This is the foot of a laboratory rack. It seats ten round-bottomed tubes and dries ten more upside down. Datum: bench level, midway along the tube row; front is negative y.

- Standing tubes: 16 to 20 mm across, 0.6 N each, 28 mm apart on y = 0; each must centre itself.
- Drying tubes: bores from 13.5 mm, up to 20 mm outside. When centred, they clear a plate above whose front edge is at y = -22. Each support takes 15 N sideways at its top.
- End walls, 44 mm wide: inner faces at x = ±146, outer at ±153. Each has a through slot centred at z = 5.9, 37 x 4 mm outside, widening inward by 0.5 degree a side. A 0.7 mm step at each narrow end reaches 1.4 mm in from the outer face.
- Walls push on by hand, without loose parts, and resist a 15 N pull.
- Boiling-hot tubes, bleach, ethanol; steam at 121 °C, empty.
- Tools open straight, without side cores.
- 50,000 a year.

Steam, bleach and ethanol point to PP, injection moulded and drawn upward along the drying pegs. The pegs stand at y = -33, so a centred 20 mm tube clears the plate above by 1 mm. They are 69 mm tall, 10.5 mm across at the root, and cored to a 1.7 mm wall so that they cool with the 2 mm deck. Under the deck each continues as a boss where two ribs cross, which backs it against the 15 N. With the peg's taper the boss would widen from 10.56 mm across under the deck to 10.71 mm at its foot, an undercut of 0.08 mm a side that grips the lower tool. So it narrows downward by 0.5 degree a side, to 10.47 mm at its foot; the core widens downward all the way, which leaves a 1.58 mm wall there.

Conical dimples at 30 degrees centre every tube size; a flat seat would let the small ones wander.

At each end a solid tongue, 0.08 mm thicker than the slot, takes up the vertical play. Beside it, two prongs with barbs reaching 0.5 mm past the slot's narrow ends spring out behind the steps. The barbs point sideways, so no side core is needed. An upright shoulder stops the wall. The deck's 2.5 mm rim stands on the bench, and the ribs end 0.5 mm above it.

The model, in build123d:

```python
"""Base."""

from math import cos, radians, tan
from build123d import *

PLACES = 10
PITCH = 28
LENGTH = 306
WIDTH = 44  # of top plate and end walls
DRAFT = 0.5
CORE_DRAFT = 1
EDGE_R = 0.8
MOUTH_R = 1  # of dimples
ROOT_R = 0.5  # inside corners
SLOPE = tan(radians(DRAFT))
FOOT_GAP = 0.4  # the rack stands on the base's rim alone
SOCKET_H = 11
SOCKET_DEPTH = 7
SLOT_W = 37  # at the outer face, where tongue and prongs fill it flush
SLOT_H = 4
SLOT_FLARE = 2 * SOCKET_DEPTH * SLOPE
CATCH_DEPTH = 1.4
SPAN = LENGTH - 2 * SOCKET_DEPTH  # from shoulder to shoulder
SHOULDER_T = 2.5
TONGUE_TIGHT = 0.08  # press fit between the socket's lips, over the tongue's whole width
SLIT_W = 1.1  # between tongue and prong
PRONG_ROOT_T = 1.4
PRONG_TIP_T = 1
PRONG_PLAY = 0.2  # to the socket's cheek and lips, so that it springs freely
BARB = 0.5  # beyond the cheek
BARB_PLAY = 0.1  # behind the catch step
BASE_H = 7.5
BASE_WALL = 2
BASE_RIM_T = 2.5
BASE_PLUG_Z = FOOT_GAP + SOCKET_H / 2
STRIP_W = 22  # the peg strip in front of the walls
CORNER_R = 1.2
NOTCH_GAP = 0.3  # between peg strip and end wall
DIMPLE_D = 19
DIMPLE_SLOPE = 30  # a cone, which centres round bottoms of 16 to 20
DIMPLE_R = 7  # rounds its point, clear of the tube
CONE_DEPTH = DIMPLE_D / 2 * tan(radians(DIMPLE_SLOPE))
PEG_Y = -WIDTH / 2 - STRIP_W / 2
PEG_H = 69
PEG_ROOT_D = 10.5
PEG_ROOT_R = 1.2  # blend into the deck, within a 16 tube's bore
PEG_TIP_D = 8.5
PEG_DOME_H = 3.5
PEG_WALL = 1.7  # cored from below
RIB_T = 1.2
RIB_H = 5
RIB_Y = -SLOT_W / 2  # the long rib from shoulder to shoulder


def row(y=0, z=0):
    """The places, centred on the rack's length."""
    return [((i - (PLACES - 1) / 2) * PITCH, y, z) for i in range(PLACES)]


def downward(z):
    """A sketch plane at height z, for features that grow and taper downward."""
    return Plane((0, 0, z), x_dir=(-1, 0, 0), z_dir=(0, 0, -1))


def plug(parting_z=0):
    """A solid tongue between two tapered snap prongs, along +x from the middle of a shoulder."""
    side = SLOT_W / 2 - PRONG_PLAY
    root, tip = side - PRONG_ROOT_T, side - PRONG_TIP_T
    catch = SOCKET_DEPTH - CATCH_DEPTH + BARB_PLAY
    parting = Plane.XY.offset(parting_z)
    with BuildPart() as part:
        with BuildSketch(parting) as plan:
            Polygon((-SHOULDER_T / 2, 0), (SOCKET_DEPTH, 0), (SOCKET_DEPTH, tip - SLIT_W), (0, root - SLIT_W),
                    (0, root), (SOCKET_DEPTH, tip), (SOCKET_DEPTH, side), (catch, SLOT_W / 2 + BARB), (catch, side),
                    (0, side), (0, side + PRONG_ROOT_T), (-SHOULDER_T / 2, side + PRONG_ROOT_T), align=None)
            fillet(plan.vertices().group_by(Axis.X)[1].sort_by(Axis.Y)[:-1], ROOT_R)
            mirror(about=Plane.XZ)
        extrude(amount=SLOT_H, taper=DRAFT)
        mirror(about=parting)
        # Tongue and prongs cut to their heights, with the socket's taper
        with BuildSketch(Plane.YZ.offset(-SOCKET_DEPTH)):
            Rectangle(root + tip - SLIT_W, SLOT_H + 2 * SLOT_FLARE + TONGUE_TIGHT)
            Rectangle(WIDTH, SLOT_H + 2 * SLOT_FLARE - 2 * PRONG_PLAY)
        extrude(amount=2 * SOCKET_DEPTH, taper=DRAFT, mode=Mode.INTERSECT)
    return part.part


def peg(inset=0):
    """A tapered, domed peg that runs on as a boss under a deck whose top is z = 0; with an inset, its core."""
    root_r, tip_r = PEG_ROOT_D / 2 - inset, PEG_TIP_D / 2 - inset
    neck, rise, foot = PEG_H - PEG_DOME_H, PEG_DOME_H - inset, BASE_WALL + RIB_H
    taper = (root_r - tip_r) / neck
    under_r = root_r + BASE_WALL * taper
    foot_r = under_r + RIB_H * (taper if inset else -SLOPE)  # the boss narrows downward, its core widens
    with BuildPart() as part:
        with BuildSketch(Plane.XZ):
            with BuildLine():
                Polyline((0, PEG_H - inset), (0, -foot), (foot_r, -foot), (under_r, -BASE_WALL), (tip_r, neck))
                RadiusArc((0, PEG_H - inset), (tip_r, neck), (tip_r**2 + rise**2) / (2 * rise))
            make_face()
        revolve(axis=Axis.Z)
    return part.part


def dimple(wall=0):
    """A conical seat with a round floor, in a deck whose top is z = 0; with a wall, the bowl that lies under it."""
    depth = CONE_DEPTH + wall / cos(radians(DIMPLE_SLOPE))
    mouth_r = depth / tan(radians(DIMPLE_SLOPE))
    with BuildPart() as part:
        with BuildSketch(Plane.XZ) as profile:
            Polygon((-mouth_r, 0), (0, -depth), (mouth_r, 0), align=None)
            fillet(profile.vertices().sort_by(Axis.Y)[0], DIMPLE_R + wall)
            split(bisect_by=Plane.YZ)
        revolve(axis=Axis.Z)
    return part.part


ceiling = BASE_H - BASE_WALL
notch_y = -WIDTH / 2 - NOTCH_GAP
# Hollow underside with a bowl under each dimple; ribs cross at each peg's boss
with BuildPart() as hollow:
    with BuildSketch() as outline:
        with Locations((0, -STRIP_W / 2)):
            Rectangle(SPAN - 2 * BASE_RIM_T, WIDTH + STRIP_W - 2 * BASE_RIM_T)
        with Locations((0, notch_y - BASE_RIM_T)):
            Rectangle(LENGTH - 2 * BASE_RIM_T, STRIP_W - NOTCH_GAP - 2 * BASE_RIM_T, align=(Align.CENTER, Align.MAX))
        fillet(outline.vertices(), EDGE_R)
    extrude(amount=ceiling, taper=CORE_DRAFT)
    with BuildSketch(downward(ceiling)):
        with Locations((0, RIB_Y), (0, PEG_Y)):
            Rectangle(LENGTH, RIB_T)
        with Locations(row(y=-STRIP_W / 2)):
            Rectangle(RIB_T, WIDTH + STRIP_W)
    extrude(amount=RIB_H, taper=DRAFT, mode=Mode.SUBTRACT)
    with Locations(row(PEG_Y, BASE_H)):
        add(peg(), mode=Mode.SUBTRACT)
    fillet(hollow.edges().group_by(Axis.Z)[-1], ROOT_R)
    with Locations(row(z=BASE_H)):
        add(dimple(BASE_WALL), mode=Mode.SUBTRACT)
# A notch for each end wall; the shoulder's face is drafted both ways from the tongue
with BuildPart() as notches:
    with BuildSketch(Plane.XZ):
        edge_x = SPAN / 2 - BASE_PLUG_Z * SLOPE
        Polygon((edge_x, 0), (LENGTH, 0), (LENGTH, 2 * BASE_PLUG_Z), (edge_x, 2 * BASE_PLUG_Z),
                (SPAN / 2, BASE_PLUG_Z), align=None)
    extrude(amount=WIDTH, both=True)
    split(bisect_by=Plane((0, notch_y, 0), z_dir=(0, 1, SLOPE)))
    mirror(about=Plane.YZ)
with BuildPart() as base:
    with BuildSketch():
        with Locations((0, -STRIP_W / 2)):
            RectangleRounded(LENGTH, WIDTH + STRIP_W, CORNER_R)
    extrude(amount=BASE_H, taper=DRAFT)
    fillet(base.edges().group_by(Axis.Z)[-1], EDGE_R)
    # Upright shoulders
    with BuildSketch():
        with GridLocations(SPAN, 0, 2, 1):
            Rectangle(2 * SHOULDER_T, WIDTH)
    extrude(amount=SOCKET_H, taper=DRAFT)
    fillet(base.edges().group_by(Axis.Z)[-1], EDGE_R)
    add([notches.part, hollow.part], mode=Mode.SUBTRACT)
    with Locations((0, 0, BASE_PLUG_Z)), PolarLocations(SPAN / 2, 2):
        add(plug())
    with Locations(row(z=BASE_H)):
        add(dimple(), mode=Mode.SUBTRACT)
    with Locations(row(PEG_Y, BASE_H)):
        add(peg())
        add(peg(PEG_WALL), mode=Mode.SUBTRACT)
    # Peg roots and dimple mouths blend into the deck
    deck = base.faces().filter_by(Plane.XY).sort_by(SortBy.AREA)[-1]
    rings = deck.inner_wires().edges().sort_by(Axis.Y)
    fillet(rings[:PLACES], PEG_ROOT_R)
    fillet(rings[PLACES:], MOUTH_R)

result = base.part
```
